- Stops an encoder's body from turning, while its hub turns with a motor shaft at 3,000 rpm.
- Datum: shaft axis and the flat floor of the motor's rear shield.
- Floor: two M3 tapped holes at radius 21, on the X axis. A wall stands at radius 24.8.
- Encoder: two feet, 4.4 across, at radius 12 on the Y axis, tapped M2, their faces 3.0 above the floor. The body is 35 across.
- The turning hub, 12 across, comes down through the middle to 2 above the floor.
- The feet may sit up to 0.22 off their height either way; the encoder's bearings should see only a few newtons from that.
- The body must be adjustable by ±5° about the axis, then locked.
- About 97 °C. One per motor, 20,000 a year.

It must be stiff about the axis and soft along it, which suits a thin flat ring with two wings. I use 0.2 mm hard 301 strip, blanked and then formed.

The ring is 29 outside and 19 inside, which clears the hub. The feet hold it on the Y axis and the wings on the X axis, so it bends over the quarter turns between them. I estimate 4.5 N and 200 MPa at 0.3 mm, beyond the 0.22 needed; a sample should confirm it.

The wings are 11 wide, for stiffness in turning. They step down 2.8 at radius 16, which leaves 1.2 under the 1.6 high heads of the encoder's screws. Bends are R0.8 inside, four times the thickness, as hard strip needs. The tips end at 23.8, 1 mm short of the wall. Curved slots 3.4 wide let the plate turn ±6° round its M3 screws.

The model, in FreeCAD:

```python
"""Spring plate. Stiff in turning. Along the axis the ring bends between wings and feet: 0.3 takes 4.5 N and 200 MPa.
That covers its own step, held to 0.1, and the turned lengths of flange, housing, shield and shaft, held to 0.03 each."""

import math

import FreeCAD as App
import Part
from FreeCAD import Vector

FRAME = 60
CLEARANCE = {2: 2.4, 3: 3.4, 5: 5.5}
SCREW = 3
SMALL_SCREW = 2
BOSS_R = 21
ENCODER_SCREW_R = 12
SPRING_T, SPRING_BEND_R, SPRING_RISE, SPRING_OD, SPRING_ID = 0.2, 0.8, 2.8, 29, 19
WING_W, WING_STEP_R, WING_TIP_R, WING_ROOT_R, WING_SWING = 11, 16, 23.8, 1, 12
ENCODER_HOLES = [(0, ENCODER_SCREW_R), (0, -ENCODER_SCREW_R)]


def line(a, b):
    return Part.LineSegment(a, b).toShape()


def arc(a, b, c):
    return Part.Arc(a, b, c).toShape()


def polar(radius, angle):
    a = math.radians(angle)
    return Vector(radius * math.cos(a), radius * math.sin(a), 0)


def across(p):
    return Vector(-p.x, p.y, p.z)


def disc(radius, x=0, y=0):
    return Part.Face(Part.Wire(Part.Circle(Vector(x, y, 0), Vector(0, 0, 1), radius).toShape()))


def arc_slot(middle):
    """A slot along the boss circle, with round ends."""
    r = CLEARANCE[SCREW] / 2
    start, end = middle - WING_SWING / 2, middle + WING_SWING / 2
    inner, outer = BOSS_R - r, BOSS_R + r
    return Part.Face(Part.Wire([
        arc(polar(outer, start), polar(outer, middle), polar(outer, end)),
        arc(polar(outer, end), polar(BOSS_R, end) + polar(r, end + 90), polar(inner, end)),
        arc(polar(inner, end), polar(inner, middle), polar(inner, start)),
        arc(polar(inner, start), polar(BOSS_R, start) + polar(r, start - 90), polar(outer, start)),
    ]))


def spring_plan():
    """A ring with two wings, whose slots set the commutation zero."""
    ring_r = SPRING_OD / 2
    w = WING_W / 2
    tip_x = math.sqrt(WING_TIP_R**2 - w**2)
    root_y = w + WING_ROOT_R
    root_x = math.sqrt((ring_r + WING_ROOT_R)**2 - root_y**2)
    root_angle = math.degrees(math.atan2(root_y, root_x))

    # the root fillet runs from the wing's side to the ring
    on_wing = Vector(root_x, w, 0)
    on_ring = polar(ring_r, root_angle)
    on_root = Vector(root_x, root_y, 0) + polar(WING_ROOT_R, (root_angle + 180 + 270) / 2)

    tip = Vector(tip_x, w, 0)
    edges = [
        arc(Vector(tip_x, -w, 0), Vector(WING_TIP_R, 0, 0), tip),
        line(tip, on_wing),
        arc(on_wing, on_root, on_ring),
        arc(on_ring, Vector(0, ring_r, 0), across(on_ring)),
        arc(across(on_ring), across(on_root), across(on_wing)),
        line(across(on_wing), across(tip)),
    ]
    edges += [e.rotated(Vector(0, 0, 0), Vector(0, 0, 1), 180) for e in edges]
    plan = Part.Face(Part.Wire(edges))

    holes = [disc(SPRING_ID / 2)]
    holes += [disc(CLEARANCE[SMALL_SCREW] / 2, x, y) for x, y in ENCODER_HOLES]
    holes += [arc_slot(middle) for middle in (0, 180)]
    return plan.cut(holes)


def skin(low_r, high_r):
    """Points along one side of the bent sheet, from wing to wing, with the radii of its lower and upper bends."""
    bend = SPRING_BEND_R + SPRING_T / 2
    low_x, low_z = WING_STEP_R + bend, SPRING_T / 2 + bend
    high_x, high_z = WING_STEP_R - bend, SPRING_RISE + SPRING_T / 2 - bend
    c = math.sqrt(0.5)
    half = [Vector(x, -SPRING_OD, z) for x, z in [
        (FRAME / 2, low_z - low_r),
        (low_x, low_z - low_r),
        (low_x - low_r * c, low_z - low_r * c),
        (low_x - low_r, low_z),
        (high_x + high_r, high_z),
        (high_x + high_r * c, high_z + high_r * c),
        (high_x, high_z + high_r),
    ]]
    return half + [across(p) for p in half[::-1]]


def skin_edges(p):
    """Straight runs with a bend after each but the last."""
    edges = []
    for i in (0, 3, 6, 9):
        edges += [line(p[i], p[i + 1]), arc(p[i + 1], p[i + 2], p[i + 3])]
    return edges + [line(p[12], p[13])]


lower = skin(SPRING_BEND_R + SPRING_T, SPRING_BEND_R)
upper = skin(SPRING_BEND_R, SPRING_BEND_R + SPRING_T)
profile = skin_edges(lower) + [line(lower[-1], upper[-1])]
profile += skin_edges(upper[::-1]) + [line(upper[0], lower[0])]
sheet = Part.Face(Part.Wire(profile)).extrude(Vector(0, 2 * SPRING_OD, 0))
plate = sheet.common(spring_plan().extrude(Vector(0, 0, 2 * SPRING_RISE))).removeSplitter()

result = plate
Part.show(result)
```
